- Leads a pump's water from one port to two jets in a pool-wall unit, and houses the throttle.
- Datum: pot axis, z = 0 at the wall face, z toward the pool, y up; mm.
- Pot floor at z = −167, with a 77 port at (0, 97.5).
- Seal cord in the floor, 1 proud, in a horseshoe: 33 from the jet axes (±85, 0), 45 above and below the port's centre.
- Floor holes for 6 mm screws, mirrored left and right, about (0, 11.7): radius 134 at −2°, 137 at 37°, 142 at 75°, 31.5 at 52°, 41 at −24°. Pegs of 6 at (±85, −46).
- Throttle: drum of radius 37.9 at the floor, tapering to 37.1 at z = −88, 12 shaft out past z = −22. Its 30° lug at radius 26 must stop after 90°. Friction ring 2.5 thick on a 34.6 seat.
- An ABS carrier is cemented over the jets, bore 48.8 at z = −113.
- 75 m³/h, jets near 10 m/s, 1.6 bar.
- 2,000 a year.

ABS cements to the ABS carrier, and injection moulding suits this shape if everything draws straight: the waterway off the floor side, the gussets' hollows and the screw holes off the pool side.

An arched channel, 52 wide and 50 high, runs from the port to both jets. Half the flow through 2,600 mm² moves at 4 m/s. Each jet narrows to 36: two of them pass 75 m³/h at 10 m/s.

Pressure wants to lift the housing. About 27,200 mm² inside the seal at 1.6 bar gives 4.4 kN, or 440 N for each of ten screws. The flange is 4.5 thick, and hollow gussets 20 high tie each screw to the channel's 4 mm wall. Two more holes drop over the floor's pegs.

The barrel leaves the throttle 0.6 all round. Under its roof a 240° rib leaves a 120° gap, in which the 30° lug turns 90°. A collar of 38.9 bore squeezes the friction ring from 2.5 to 2.15, by 14 %. The neck guides the shaft up to z = −22.

The model, in CadQuery:

```python
"""Nozzle housing."""

import cadquery as cq
from math import atan2, cos, degrees, hypot, radians, sin, tan

DRAFT = 0.6
SLOPE = tan(radians(DRAFT))
WALL = 4
CLEAR = 6.6
FLOOR = -167
PORT_Y = 97.5
NOZZLE_X = 85
ARCH_Y = (PORT_Y**2 - NOZZLE_X**2) / (2 * PORT_Y)
ARCH_R = PORT_Y - ARCH_Y
ARCH_END = degrees(atan2(-ARCH_Y, NOZZLE_X))
CHANNEL_W, CHANNEL_TOP = 52, -113
SEAL_END = 33
SEAL_TOP = 45
FLOOR_SCREWS = [(134, -2), (137, 37), (142, 75), (31.5, 52), (41, -24)]  # radius and angle about the arch's centre, each side
PILOT_Y = -46
BARREL_R, BARREL_TOP, NECK_TOP = 38.5, -78, -22
JET_D, JET_TIP, JET_R = 36, -86, 24  # 75 m3/h leaves the two jets at 10 m/s and draws air round them
SPINDLE_D = 12
THROTTLE_TURN = 90
LUG_R = 26
LUG_SPAN = 30
DRAG_BORE = 19.45


def polar(r, angle, y=0):
    return r * cos(radians(angle)), y + r * sin(radians(angle))


FLOOR_SPOTS = [polar(r, a, ARCH_Y) for r, angle in FLOOR_SCREWS for a in (angle, 180 - angle)]
PILOT_SPOTS = [(-NOZZLE_X, PILOT_Y), (NOZZLE_X, PILOT_Y)]
NOZZLE_SPOTS = [(-NOZZLE_X, 0), (NOZZLE_X, 0)]


def turned(*corners):
    """A solid about Z from the corners (r, z) of its section."""
    return cq.Workplane("XZ").polyline(corners).close().revolve(360, (0, 0, 0), (0, 1, 0))


def peg(d, z0, z1):
    """A drafted boss or core pin, d across at z0 and narrowing toward z1."""
    return turned((0, z0), (d / 2, z0), (d / 2 - abs(z1 - z0) * SLOPE, z1), (0, z1))


def flare(d, z0, z1):
    """The same, d across at its narrow end z0."""
    return peg(d + 2 * abs(z1 - z0) * SLOPE, z1, z0)


def lug(root, height, start, sweep, r=LUG_R):
    """A curved, drafted rib about Z."""
    tip = 1.6 - abs(height) * SLOPE
    return (
        cq.Workplane("XZ")
        .polyline([(r - 1.7, root), (r + 1.7, root), (r + tip, root + height), (r - tip, root + height)])
        .close()
        .revolve(sweep, (0, 0, 0), (0, 1, 0))
        .rotate((0, 0, 0), (0, 0, 1), start)
    )


def band(end, top, z):
    """An outline along the arch at height z, end to each side at the nozzles and top at the port: four arcs that touch."""
    ends = []
    for side in (1, -1):
        reach = PORT_Y + side * (top - end)
        rise = (NOZZLE_X**2 - reach**2) / (2 * reach)
        scale = side * end / hypot(NOZZLE_X, rise)
        ends.append((NOZZLE_X + NOZZLE_X * scale, rise * scale))
    (outer_x, outer_y), (inner_x, inner_y) = ends
    return (
        cq.Workplane("XY", origin=(0, 0, z))
        .moveTo(outer_x, outer_y)
        .threePointArc((0, PORT_Y + top), (-outer_x, outer_y))
        .threePointArc((-NOZZLE_X, -end), (-inner_x, inner_y))
        .threePointArc((0, PORT_Y - top), (inner_x, inner_y))
        .threePointArc((NOZZLE_X, -end), (outer_x, outer_y))
        .close()
    )


def arch(width, z):
    return band(width / 2, width / 2, z)


def horseshoe(out, z):
    """The line of the pressure chamber's seal, moved outward by out."""
    return band(SEAL_END + out, SEAL_TOP + out, z)


def screw_lugs(width, z):
    """A lug from each floor screw into the channel's wall."""
    lugs = cq.Workplane("XY", origin=(0, 0, z))
    for r, angle in FLOOR_SCREWS:
        x, y = polar(r, angle, ARCH_Y)
        wall_x, wall_y = polar(ARCH_R, max(angle, ARCH_END), ARCH_Y)
        toward = degrees(atan2(wall_y - y, wall_x - x))
        dx, dy = polar(13, toward)
        for side in (1, -1):
            lugs = lugs.moveTo(side * (x + dx), y + dy).slot2D(26 + width, width, side * toward)
    return lugs


def nozzle_chamber():
    """The water's room in the nozzle housing."""
    roof, deck = CHANNEL_TOP - WALL, BARREL_TOP - WALL
    port = (0, PORT_Y, 0)
    stop = lug(deck, -5, 90 + LUG_SPAN / 2, 360 - THROTTLE_TURN - LUG_SPAN)  # its two ends stop the throttle
    collar = turned(
        (DRAG_BORE - 0.03, deck),
        (DRAG_BORE + 0.02, deck - 4.4),
        (DRAG_BORE + 0.6, deck - 5.4),
        (DRAG_BORE + 2.8, deck - 5.4),
        (DRAG_BORE + 2.9, deck),
    )  # the friction ring runs in this collar
    room = (
        arch(CHANNEL_W, FLOOR)
        .extrude(roof - FLOOR, taper=DRAFT)
        .union(peg(2 * BARREL_R, FLOOR, deck).translate(port))
        .union(flare(SPINDLE_D + 0.2, NECK_TOP, deck).translate(port))
        .cut(stop.translate(port))
        .cut(collar.translate(port))
    )
    jet = turned((0, roof), (JET_R - 3, roof), (JET_R - 3.4, JET_TIP - 12), (JET_D / 2, JET_TIP), (0, JET_TIP))
    for x, y in NOZZLE_SPOTS:
        room = room.union(jet.translate((x, y, 0)))
    return room


flange = FLOOR + WALL + 0.5
outline = (
    horseshoe(6, FLOOR)
    .extrude(-1)
    .union(screw_lugs(20, FLOOR).extrude(-1))
    .union(cq.Workplane("XY", origin=(0, 0, FLOOR)).pushPoints(PILOT_SPOTS).circle(10).extrude(-1))
)
housing = outline.faces(">Z").wires().toPending().extrude(flange - FLOOR, taper=DRAFT, combine=False)

# gussets take the chamber's lift to the screws
housing = housing.union(screw_lugs(19.4, flange).extrude(20, taper=DRAFT))
housing = housing.cut(screw_lugs(13.4 - 2 * 20 * SLOPE, flange).extrude(20, taper=-DRAFT))

housing = (
    housing.union(arch(CHANNEL_W + 2 * WALL, flange).extrude(CHANNEL_TOP - flange, taper=DRAFT))
    .union(peg(2 * BARREL_R + 2 * WALL, flange, BARREL_TOP).translate((0, PORT_Y, 0)))
    .union(peg(20, BARREL_TOP, NECK_TOP).translate((0, PORT_Y, 0)))
)
nozzle = turned((0, CHANNEL_TOP), (JET_R, CHANNEL_TOP), (JET_R - 0.2, JET_TIP - 11), (JET_D / 2 + 2.5, JET_TIP), (0, JET_TIP))
for x, y in NOZZLE_SPOTS:
    housing = housing.union(nozzle.translate((x, y, 0)))

housing = housing.cut(nozzle_chamber())
screw_hole = peg(CLEAR + 0.4, flange, FLOOR)
for x, y in FLOOR_SPOTS + PILOT_SPOTS:
    housing = housing.cut(screw_hole.translate((x, y, 0)))

result = housing
```
